Equipment deck of a cordless radar head, sloping at 45 degrees. Positions run downhill from its upper end.
- It lies on a 30 mm wide ramp from about 36 mm down. Two 2.2 mm screws at 47, 7.3 each side of the middle, go through controller and deck into the ramp.
- A 13 mm spigot goes through at 74.8; a motor plug needing 6.4 x 9.8 passes at 60.5, 2.6 to the right.
- On top: controller 52 x 38 x 1.6, with soldered ends below. Downhill of it lies the socket of the sensor's lead, 9 x 5.3 x 4, its mouth facing downhill at 66, 14 to the left.
- To house: a pouch cell 31 x 25 x 4 that may swell and must be changeable, with its plug at one end; a converter 34 x 17, 4.8 high; a charger 26 x 17 x 1.2 with USB-C facing right, pulled with up to 20 N.
- Wires are soldered to the modules outside, before they go in.
- A finger may press the upper end with 20 N.
- 200 a year.

Three flat modules and a slope suggest drawers. Cell and converter lie in two slots under the deck, with mouths facing uphill, so their weight keeps them home.

- The cell's slot is 38.6 x 4.6 mm, which leaves 0.6 mm for swelling and room for the plug at its end.
- The converter's slot is 34.8 x 5.4 mm.
- The charger slides into a bay below, from the right, behind two 1.2 mm lips. The groove is open toward the plug, so two epoxy beads of 1.2 x 20 mm take the pull: 20 N / 48 mm² = 0.4 MPa. The price is that the charger comes out only by cutting them.
- Behind the charger is room for its wires and their slack.

On top, rails lift the controller 0.6 mm, pockets clear its soldered ends, and side lips stand 40 mm apart. The 2 mm deck narrows from 45 to 30 mm to match the ramp.

It is printed in PETG standing on its upper end, so the slots' walls rise straight, and their floors bridge 4.6 and 5.4 mm without support. The side lips start 11.3 mm above the bed and jut out 5.8 mm, so supports carry their uphill ends.

The model, in CadQuery:

```python
"""Rack. The deck's top lies on z = 0 and the tail's end face on x = 0."""

import math
import cadquery as cq

PUSH, SLIDE = 0.1, 0.2  # printed clearance a side
SMALL_CLEAR = 2.4
SMALL_BOSS_D = 5.5
PLUG_WAY_W, PLUG_WAY_L = 6.4, 9.8  # an opening that passes a motor's plug end on
PLATTER_TOP = 41
COVER_T = 0.5
FOOT_Z = PLATTER_TOP + COVER_T
COLUMN_H = 56
WASHER_T = 1
HOUSING_Z = FOOT_Z + COLUMN_H + WASHER_T
HOUSING_H = 20.6
CHEEK_H = 37.8
RAMP_W = 30
SLOPE = 45
RACK_Z = 183.5
RACK_W, RACK_H, DECK_T, DECK_L, TAPER_FROM = 45, 16.4, 2, 83.6, 60
LIP_T, LIP_H, LIP_FROM, LIP_TO, LIP_END = 2.5, 5.8, 11.3, 53, 57
CELL_SLOT = (26, -18.7, 19.9, -6.9, -2.3)  # depth, then y and z from and to; room for the cell to swell
BOOST_SLOT = (17.4, -18, 16.8, -13.9, -8.5)
SIDE_POCKET = (8, 18.5, 21.2, -14.3, -8.6)
BAY_RIGHT, BAY_LEFT, BAY_BOTTOM = -14.3, 16.6, -34.8
BAY_MID, BAY_OPEN, BAY_END, BAY_LIP, BAY_WALL = -24.9, 14.6, 12.2, 1.2, 2
BAY_BEHIND = 2.2  # behind the charger, for its soldered wires as it slides in
NOTCH_W, NOTCH_L, NOTCH_OFF = 2.6, 1.8, 3  # two notches at the bay's left end, each side of its middle, pass the cell's wires
WIRE_HOLE_D, LOW_HOLE, HIGH_HOLE = 3.6, (8, -25), (11.8, -20)
BAY_WINDOW = [(4.4, -28), (13.8, -18.6), (4.4, -18.6)]  # in the bay's left wall, wide enough for tweezers
RIGHT_WAY, RIGHT_WAY_D, LEFT_WAY, LEFT_WAY_D = (10, -18.4), 5.6, (6.3, 19.6), 3.2
WINDOW_AT = (60.5, -2.6)  # for the motor's lead
RAIL_H, RAIL_W, PIN_POCKET = 0.6, 2.5, 1.2
SENSOR_SOCKET_AT, GUIDE_T, GUIDE_H = (66, 14), 1.2, 2  # the mouth of the sensor's socket, between two guides on the deck
RACK_HOLES = [(47, -7.3), (47, 7.3)]
TAIL_Z = HOUSING_Z + HOUSING_H + CHEEK_H
DISH_X = 74.8
SPIGOT_D = 13
BOARD_L = 52
XH_PITCH = 2.5
XH_ROW = -14
SUPPLY_XH_X = 29.25
MOTOR_XH_X = 43
LEAD_SOCKET = (9, 5.3, 4)
BUZZER_AT = (12, 11.5)
BUZZER_PITCH = 7.6
SENSOR_PADS = [(2.5, 16.5 - k * 2.54) for k in range(2)]  # ground, signal
CHARGER_W = 17
MODULE_T = 1.2


def polar(radius, degrees):
    return radius * math.cos(math.radians(degrees)), radius * math.sin(math.radians(degrees))


def tail_x(z):
    """Where the tail's level underside lies along the rack, at the rack's height z."""
    return (RACK_Z - TAIL_Z + z * math.cos(math.radians(SLOPE))) / math.sin(math.radians(SLOPE))


def lying_hole(diameter, depth):
    """A hole with a gable on its +x side, which prints without support."""
    r = diameter / 2
    gable = [polar(r, -45), (1.1 * r, -0.31 * r), (1.1 * r, 0.31 * r), polar(r, 45)]
    return cq.Workplane("XY").circle(r).extrude(-depth).polyline(gable).close().extrude(-depth)


def across(points, y, width):
    """A profile in x and z that runs from y to the right, towards -y."""
    return cq.Workplane("XZ", origin=(0, y, 0)).polyline(points).close().extrude(width)


def slot_box(depth, y0, y1, z0, z1):
    """A pocket's room, from the tail's end face inwards."""
    return cq.Workplane("XY").box(depth, y1 - y0, z1 - z0, centered=False).translate((0, y0, z0))


half, groove = RACK_W / 2, CHARGER_W / 2 + SLIDE
rack = (  # deck
    cq.Workplane("XY")
    .polyline([(0, -half), (TAPER_FROM, -half), (DECK_L, -RAMP_W / 2), (DECK_L, RAMP_W / 2), (TAPER_FROM, half), (0, half)])
    .close()
    .extrude(-DECK_T)
)
# box of the two slots
rack = rack.union(across([(0, -RACK_H), (tail_x(-RACK_H), -RACK_H), (tail_x(-DECK_T), -DECK_T), (0, -DECK_T)], half, RACK_W))
# charger's bay
rack = rack.union(across(
    [(0, BAY_BOTTOM), (tail_x(BAY_BOTTOM), BAY_BOTTOM), (tail_x(-RACK_H), -RACK_H), (0, -RACK_H)],
    BAY_LEFT, BAY_LEFT - BAY_RIGHT))
for y in (LIP_T - half, half):  # lips beside the controller
    rack = rack.union(across([(LIP_FROM, 0), (LIP_END, 0), (LIP_TO, LIP_H), (LIP_FROM, LIP_H)], y, LIP_T))
# rails and pads under the controller
rails = (
    cq.Workplane("XY")
    .pushPoints([(BOARD_L / 2, side * (half - LIP_T - RAIL_W / 2)) for side in (-1, 1)])
    .rect(BOARD_L, RAIL_W)
    .extrude(RAIL_H)
)
pads = cq.Workplane("XY").pushPoints(RACK_HOLES).circle(SMALL_BOSS_D / 2).extrude(RAIL_H)
rack = rack.union(rails).union(pads)
mouth, middle = SENSOR_SOCKET_AT
rear, beside = mouth - LEAD_SOCKET[0], LEAD_SOCKET[1] / 2 + PUSH
for y in (middle - beside, middle + beside + GUIDE_T):  # guides of the sensor's socket
    rack = rack.union(across([(rear, 0), (mouth, 0), (mouth, GUIDE_H), (rear + GUIDE_H, GUIDE_H)], y, GUIDE_T))
for slot in (CELL_SLOT, BOOST_SLOT):  # their mouths face uphill, and weight keeps cell and converter home
    rack = rack.cut(slot_box(*slot))
mouth_edges = [edge for wire in rack.faces("<X").val().innerWires() for edge in wire.Edges()]
rack = rack.newObject(mouth_edges).chamfer(0.3)
rack = rack.cut(slot_box(*SIDE_POCKET))

# The charger slides in from the right, behind two lips, with its four wires already soldered on
back, low, high = BAY_LIP + MODULE_T, BAY_MID - BAY_OPEN / 2, BAY_MID + BAY_OPEN / 2
roof, roof_half = back + BAY_BEHIND, groove - BAY_BEHIND
rack = rack.cut(across(
    [(0, low), (BAY_LIP, low), (BAY_LIP, BAY_MID - groove), (back, BAY_MID - groove), (roof, BAY_MID - roof_half),
     (roof, BAY_MID + roof_half), (back, BAY_MID + groove), (BAY_LIP, BAY_MID + groove), (BAY_LIP, high), (0, high)],
    BAY_END, BAY_END - BAY_RIGHT))
# room for the wires and their slack behind it
rack = rack.cut(across(
    [(back, low), (tail_x(low) - BAY_WALL, low), (tail_x(high) - BAY_WALL, high), (back, high)],
    BAY_LEFT - BAY_WALL, BAY_LEFT - BAY_RIGHT - 2 * BAY_WALL))
for side in (-1, 1):
    notch = cq.Workplane("XY").box(back, NOTCH_L, NOTCH_W, centered=(False, False, True))
    rack = rack.cut(notch.translate((0, BAY_END, BAY_MID + side * NOTCH_OFF)))
wire_holes = (
    cq.Workplane("XZ", origin=(0, BAY_RIGHT + BAY_WALL, 0))
    .pushPoints([LOW_HOLE, HIGH_HOLE])
    .circle(WIRE_HOLE_D / 2)
    .extrude(BAY_WALL)
)
rack = rack.cut(wire_holes).cut(across(BAY_WINDOW, BAY_LEFT, BAY_WALL))

# wire ways past the slots' ends
right_way = cq.Workplane("XY", origin=(*RIGHT_WAY, RAIL_H)).circle(RIGHT_WAY_D / 2).extrude(RACK_H + RAIL_H, both=True)
left_way = cq.Workplane("XY", origin=(*LEFT_WAY, CELL_SLOT[4])).circle(LEFT_WAY_D / 2).extrude(-(RACK_H + CELL_SLOT[4]))
rack = rack.cut(right_way).cut(left_way)

# room for the soldered ends under the controller
for at, length, width in ((BUZZER_AT, BUZZER_PITCH + 3, 3), (SENSOR_PADS[1], 2.6, 7)):
    rack = rack.cut(cq.Workplane("XY").center(*at).rect(length, width).extrude(-PIN_POCKET))

# through the deck: plug pins, motor lead, the socket's spigot
for at, length, width in (
    ((SUPPLY_XH_X, XH_ROW), 3 * XH_PITCH, 2),
    ((MOTOR_XH_X, XH_ROW), 5 * XH_PITCH, 2),
    (WINDOW_AT, PLUG_WAY_W, PLUG_WAY_L),
):
    rack = rack.cut(cq.Workplane("XY").center(*at).rect(length, width).extrude(-DECK_T))
rack = rack.cut(lying_hole(SPIGOT_D + 2 * PUSH, DECK_T).translate((DISH_X, 0, 0)))
screw_holes = (
    cq.Workplane("XY", origin=(0, 0, RAIL_H))
    .pushPoints(RACK_HOLES)
    .circle(SMALL_CLEAR / 2)
    .extrude(-(RAIL_H + DECK_T))
)
rack = rack.cut(screw_holes)

result = rack
```
